This piece closes a gripper's cylinder and carries its two swinging jaws. Datum: on the cylinder axis, midway between the jaw axes; y rearwards.
- Cylinder face at y 9.5, 24 x 14 mm: M1.6 x 5 screws (heads 3.2 x 1.3 mm) at x ±5.6, z ±5.2; 2 mm pin at x 10.1, z 5.1, standing out 1.5 mm; gland spigot 7.94 mm, 1 mm long.
- Rod 3.95 mm on the axis, its front end moving between y -0.7 and -7.4. A plug closes its hole.
- Pinions at x ±5.5: 8.8 mm over the teeth, 2.9 mm wide, in bushes of 9.03 mm pressed 1.15 mm deep. The 0.62 mm bush flanges must measure 6.64 mm overall.
- Jaw forks clear 8.5 mm from their axes; open jaws reach back to y 4.8.
- Two covers, each with two 1.5 mm pegs at x ±3.6, y -6.1, 2.5 mm long.
- Loads: 190 N forwards from the gland when a jaw is forced open, while its pinion pushes the bushes back with 125 N; 53 N forwards from the gland when a jaw is forced shut, while its pinion pushes the bushes forwards with 125 N; 14 N on a jaw.
- 4,000 a year.

The bush flanges fix the tongue at 6.64 − 2 × 0.62 = 5.4 mm thick. Behind it a full 24 x 14 mm flange, from y 5.7 to 9.5, meets the cylinder and stays 0.9 mm clear of the open jaws. I mill both as one piece from 6061-T6 bar, so the jaw axes and the rod guide keep their relation, and hard anodise it because the rod slides in it.

Pockets of 9 H7 go right through for pinions and bushes. The tongue's outline follows them at a 6.5 mm radius, which leaves a 2.0 mm rim and passes inside the forks. The 4 mm guide runs from the tip to a recess of 8 mm that centres the head on the gland.

Four notches sink the screw heads and leave 1.7 mm under them. A jaw forced shut loads the screws most, since the gland's 53 N and the 125 N on the bushes then pull the same way, 178 N in all. The bushes lie in line with two of the screws, which take nearly all of the 125 N: 125 / 2 + 53 / 4 = 76 N and about 60 MPa in each, where a class 4.8 screw yields at some 320 MPa. The pin's hole is 2.1 mm, since the pin only clocks the head. Both covers share two through holes of 1.5 mm.

The model, in CadQuery:

```python
"""Gear head."""

from math import acos, atan2, cos, degrees, hypot, radians, sin
import cadquery as cq

NOSE_TIP = -9.6
SHOULDER = 5.7
NOTCH_BACK = 7.8
SEAM = 9.5
WIDTH, THICK, BAR_R, EDGE = 24, 14, 0.4, 0.2
PIVOT_X = 5.5
LEAD = 0.3  # lead-in chamfers
SCREW_CLEAR = 1.8
SCREW_X, SCREW_Z = 5.6, 5.2
PIN_HOLE, PIN_X, PIN_Z = 2.1, 10.1, 5.1
TONGUE, NOSE_FLAT, NOSE_BLEND, NOTCH_W = 5.4, 5, 3, 4.2
NOSE_R = WIDTH / 2 - PIVOT_X
GUIDE_D = 4
POCKET_D = 9  # 9 H7
PILOT_D, PILOT_DEPTH = 8, 1.2
PEG_HOLE = 1.5
PLATE_PEG_X, PLATE_PEG_Y = 3.6, -6.1
PIVOTS = [(-PIVOT_X, 0), (PIVOT_X, 0)]
SCREWS = [(sx * SCREW_X, sz * SCREW_Z) for sz in (1, -1) for sx in (-1, 1)]
PLATE_PEGS = [(-PLATE_PEG_X, PLATE_PEG_Y), (PLATE_PEG_X, PLATE_PEG_Y)]


def across(y):
    """The plane across the cylinder at y, with x and z as its axes, facing the jaws."""
    return cq.Workplane("XZ", origin=(0, y, 0))


def polar(r, angle):
    return r * cos(radians(angle)), r * sin(radians(angle))


def rims(body, d):
    """The round edges of that diameter."""
    return body.edges("%CIRCLE").filter(lambda edge: abs(2 * edge.radius() - d) < 1e-4)


def nose_tangent():
    """Where the tongue's right flank leaves the arc about the jaw axis."""
    dx, dy = NOSE_FLAT / 2 - PIVOT_X, NOSE_TIP
    x, y = polar(NOSE_R, degrees(atan2(dy, dx) + acos(NOSE_R / hypot(dx, dy))))
    return PIVOT_X + x, y


def nose_outline(back):
    """Plan of the tongue and of the plates that lie on it, from the tip to y = back."""
    x, y = nose_tangent()
    return (
        cq.Workplane("XY")
        .moveTo(-NOSE_FLAT / 2, NOSE_TIP)
        .lineTo(NOSE_FLAT / 2, NOSE_TIP)
        .lineTo(x, y)
        .tangentArcPoint((WIDTH / 2, 0), relative=False)
        .lineTo(WIDTH / 2, back)
        .lineTo(-WIDTH / 2, back)
        .lineTo(-WIDTH / 2, 0)
        .tangentArcPoint((-x, y), relative=False)
        .close()
    )


tongue = (
    nose_outline(SHOULDER)
    .extrude(TONGUE / 2, both=True)
    .edges("|Z")
    .edges("<Y")
    .fillet(NOSE_BLEND)
)
head = (
    across(SEAM)
    .rect(WIDTH, THICK)
    .extrude(SEAM - SHOULDER)
    .edges("|Y")
    .fillet(BAR_R)
    .faces(">Y")
    .edges()
    .chamfer(EDGE)
    .union(tongue)
)

# Pinion pockets and rod guide
head = head.cut(
    cq.Workplane("XY").pushPoints(PIVOTS).circle(POCKET_D / 2).extrude(THICK, both=True)
)
head = rims(head, POCKET_D).chamfer(EDGE)
head = head.copyWorkplane(across(NOSE_TIP)).cskHole(
    GUIDE_D, GUIDE_D + 2 * LEAD, 90, SEAM - NOSE_TIP
)

# Holes for the pegs of both plates
head = head.cut(
    cq.Workplane("XY").pushPoints(PLATE_PEGS).circle(PEG_HOLE / 2).extrude(THICK, both=True)
)

# Notches for the screw heads
head = head.cut(
    across(NOTCH_BACK)
    .rarray(2 * SCREW_X, 2 * SCREW_Z + NOTCH_W, 2, 2)
    .slot2D(2 * NOTCH_W, NOTCH_W, 90)
    .extrude(NOTCH_BACK - SHOULDER)
)
head = head.cut(
    across(SEAM).pushPoints(SCREWS).circle(SCREW_CLEAR / 2).extrude(SEAM - SHOULDER)
)
head = head.cut(
    across(SEAM).center(PIN_X, PIN_Z).circle(PIN_HOLE / 2).extrude(SEAM - SHOULDER)
)

# Recess that centres the head on the gland
head = head.cut(across(SEAM).circle(PILOT_D / 2).extrude(PILOT_DEPTH))
for d in (PILOT_D, GUIDE_D):
    head = rims(head, d).edges(">Y").chamfer(LEAD)
head = rims(head, PIN_HOLE).chamfer(EDGE)

result = head
```
